- Pierces carton board beside a staple, swings under it and folds one leg inward and back up. Two per tool, mirrored, so 8,000 a year plus spares.
- Datum: pivot axis; angles outward from straight up, at rest.
- The pivot stands 18.75 mm above the sole at its lowest. The hook must be above the sole at rest, then swings 49 degrees inward.
- Staple leg: 15.1 to 16 mm from the centreline, 1.9 mm wide, centred in the hook's plane.
- Holder: two 4 mm dowels at radius 37.5, at 37 and 61 degrees; their distance scatters by up to 0.1 mm. M5 screw between them at 49 degrees.
- Room from the mounting face to the next fixed part: 4.4 mm.
- Reach under the sole: 16 mm at most.
- Moment about the pivot: up to 20 N·m.
- Fitters replace it with hand tools, without adjustment.

This piece cuts board and rubs on steel wire, so it is O1 tool steel, laser-cut from 4 mm, milled, hardened and ground. Both ends of the part are symmetrical through the thickness, so one hook serves left and right.

The working end is a bowl of 10.5 mm radius. The leg runs in along it, and after the 49 degree swing the tip's face rises 25 degrees, which turns the leg back into the board. A round groove 0.9 mm deep keeps the wire centred. Both faces are bevelled at 15 degrees to a point 2.2 mm wide, so the cut in the board stays small. At rest the point is 0.6 to 1 mm above the sole, depending on the leg setting, and the hook reaches some 14 mm below it.

The lower dowel fits a 4.03 mm hole and sets the position. The upper one lies in a slot that gives 0.3 mm each way along the line of the dowels, more than their scatter, so any spare fits.

The model, in OpenSCAD:

```openscad
// Hook.

$fn = 96;
ARC_STEP = 1.5; // degrees between the points of an outline's arc

RUN = 0.03;
DOWEL_D = 4;
HOOK_T = 4;
SHANK_R = 37.5;
SHANK_W = 10;
SHANK_ANGLES = [37, 49, 61];

function polar(r, angle) = r * [sin(angle), cos(angle)];

SHANK_HOLES = [for (angle = SHANK_ANGLES) polar(SHANK_R, angle)];
SHANK_PLAY = 0.3;
SCREW_BORE = 5 + SHANK_PLAY;
DOWEL_BORE = DOWEL_D + RUN;
DOWEL_SLOT = 0.6; // the slot's length between centres

// The round end of a shank, about its first or last hole.
function shank_end(angle, way) = [
    polar(SHANK_R - SHANK_W / 2 * way, angle),
    polar(SHANK_R, angle) + polar(SHANK_W / 2, angle - 90 * way),
    polar(SHANK_R + SHANK_W / 2 * way, angle)
];

BOWL_AT = 20.7;
BOWL_ANGLE = 109.5;
BOWL_R = 10.5;
GROOVE_D = 4;
GROOVE = 0.9;
POINT_ANGLE = 156;
POINT_LAND = 2.2;
POINT_BEVEL = 15;
BOWL = polar(BOWL_AT, BOWL_ANGLE);

function bowl(r, angle) = BOWL + polar(r, angle);

function unit(v) = v / norm(v);

// The centre and radius of the arc through three points.
function arc_circle(points) =
    let (
        b = points[1] - points[0],
        c = points[2] - points[0],
        offset = [c.y * (b * b) - b.y * (c * c), b.x * (c * c) - c.x * (b * b)] / (2 * cross(b, c))
    )
    [points[0] + offset, norm(offset)];

// The points of the arc from a through b to c, without c itself.
function arc(a, b, c) =
    let (
        disc = arc_circle([a, b, c]),
        from = a - disc[0],
        to = c - disc[0],
        start = atan2(from.y, from.x),
        end = atan2(to.y, to.x),
        turn = cross(b - a, c - b) > 0 ? 1 : -1,
        sweep = turn * ((turn * (end - start) + 720) % 360),
        steps = ceil(abs(sweep) / ARC_STEP)
    )
    [for (i = [0 : steps - 1])
        let (angle = start + sweep * i / steps)
        disc[0] + disc[1] * [cos(angle), sin(angle)]];

// The start, middle and end of a round of radius r in the hollow corner between two bulging arcs.
function hollow(below, above, corner, r) =
    let (
        disc1 = arc_circle(below),
        disc2 = arc_circle(above),
        c1 = disc1[0],
        r1 = disc1[1],
        c2 = disc2[0],
        r2 = disc2[1],
        d = norm(c1 - c2),
        along = unit(c1 - c2),
        across = [-along.y, along.x],
        a = (pow(r2 + r, 2) - pow(r1 + r, 2) + d * d) / (2 * d),
        side = (corner - c2) * across < 0 ? -1 : 1,
        h = side * sqrt(pow(r2 + r, 2) - a * a),
        centre = c2 + along * a + across * h
    )
    [
        c1 + unit(centre - c1) * r1,
        centre + unit(corner - centre) * r,
        c2 + unit(centre - c2) * r2
    ];

// A round between the line from a to b and a disc, as its points on the line, midway and on the disc.
// r is positive for an outer corner and negative for a hollow one.
function line_round(a, b, disc, corner, r) =
    let (
        along = unit(b - a),
        across = [-along.y, along.x],
        h = (a - disc[0]) * across + r,
        centre = disc[0] + across * h + along * sqrt(pow(disc[1] - r, 2) - h * h)
    )
    [
        centre - across * r,
        centre + unit(corner - centre) * abs(r),
        disc[0] + unit(centre - disc[0]) * disc[1]
    ];

module hook_outline() {
    outer = SHANK_R + SHANK_W / 2;
    shank = shank_end(SHANK_ANGLES[0], 1);
    shoulder = polar(outer, SHANK_ANGLES[2] + 2);
    waist = polar(38.6, 80);
    heel = polar(35, 109);
    tip = bowl(BOWL_R + GROOVE + 0.5, POINT_ANGLE);
    back = [heel, polar(37, 94), waist];
    heel_round = hollow([tip, bowl(13.5, 134), heel], back, heel, 15);
    waist_round = line_round(waist, shoulder, arc_circle(back), waist, -30);
    shoulder_round = line_round(waist, shoulder, [[0, 0], outer], shoulder, 8);

    polygon(concat(
        arc(shank[0], polar(31.55, 72), bowl(BOWL_R, BOWL_ANGLE)),
        arc(bowl(BOWL_R, BOWL_ANGLE), bowl(BOWL_R, 134), bowl(BOWL_R, POINT_ANGLE)),
        [bowl(BOWL_R, POINT_ANGLE)],
        arc(tip, bowl(13.5, 134), heel_round[0]),
        arc(heel_round[0], heel_round[1], heel_round[2]),
        arc(heel_round[2], polar(37, 94), waist_round[2]),
        arc(waist_round[2], waist_round[1], waist_round[0]),
        [waist_round[0]],
        arc(shoulder_round[0], shoulder_round[1], shoulder_round[2]),
        arc(shoulder_round[2], polar(outer, SHANK_ANGLES[1]), shank[2]),
        arc(shank[2], shank[1], shank[0])
    ));
}

module shank_bores() {
    translate(SHANK_HOLES[1])
        circle(d = SCREW_BORE);
    translate(SHANK_HOLES[2])
        circle(d = DOWEL_BORE);
    // The lower dowel places the hook; the upper one lies in a slot that points at it, so any hook fits any holder
    translate(SHANK_HOLES[0])
        rotate(-SHANK_ANGLES[1])
            hull()
                for (side = [-1, 1])
                    translate([side * DOWEL_SLOT / 2, 0])
                        circle(d = DOWEL_BORE);
}

// A round groove centres the leg
module groove() {
    translate(BOWL)
        rotate_extrude()
            translate([BOWL_R + GROOVE - GROOVE_D / 2, 0])
                circle(d = GROOVE_D, $fn = 48);
}

// The point is bevelled from both faces, down to the wire's width
module point_bevels() {
    rise = tan(POINT_BEVEL);
    translate(bowl(BOWL_R, POINT_ANGLE))
        rotate([90, 0, 180 - POINT_ANGLE])
            for (side = [-1, 1])
                linear_extrude(height = 12, center = true)
                    polygon([
                        [-1, side * (POINT_LAND / 2 - rise)],
                        [5, side * (POINT_LAND / 2 + 5 * rise)],
                        [-1, side * HOOK_T]
                    ]);
}

difference() {
    linear_extrude(height = HOOK_T, center = true)
        difference() {
            hook_outline();
            shank_bores();
        }
    groove();
    point_bevels();
}
```
